A toothed-belt idler on a vertical lift runs on two 6004 ball bearings, 20 × 42 × 12 mm. I need the piece that keeps their inner rings apart.

The pulley is 38 mm wide, and each bearing sits flush with one of its faces. Between them the pulley's bore steps in to 37 mm, and those steps locate the outer rings. The standing axle is 20 mm in diameter. A screw at its end clamps both inner rings and your piece against a collar. The inner rings are 27 mm outside, and everything beyond that diameter turns.

The belt's pull goes through the bearings into the axle, so your piece sees only the clamping force. It's shielded from paint mist. One hundred a year.

The length follows from the stack: 38 − 2 × 12 = 14 mm, the same as the distance between the steps that hold the outer rings. If the spacer were shorter, tightening the screw would load the balls sideways. The two end faces therefore have to be parallel and the length held closely, which is why it is turned.

The outside is 26 mm. That supports nearly the whole face of the 27 mm inner ring and stays clear of the parts that turn. The bore is 20.5 mm, so the spacer slips over the 20 mm axle and leaves locating to the bearings.

C45 tube, zinc-plated, takes the clamping force on a wall 2.75 mm thick.

The model, in CadQuery:

```python
"""Idler spacer."""

import cadquery as cq

PULLEY_W = 38
IDLER_D = 20
IDLER_W = 12


def ring(bore, outside, width):
    return cq.Workplane("XY").circle(outside / 2).circle(bore / 2).extrude(width)


def make_idler_spacer():
    return ring(IDLER_D + 0.5, 26, PULLEY_W - 2 * IDLER_W)


result = make_idler_spacer()
```
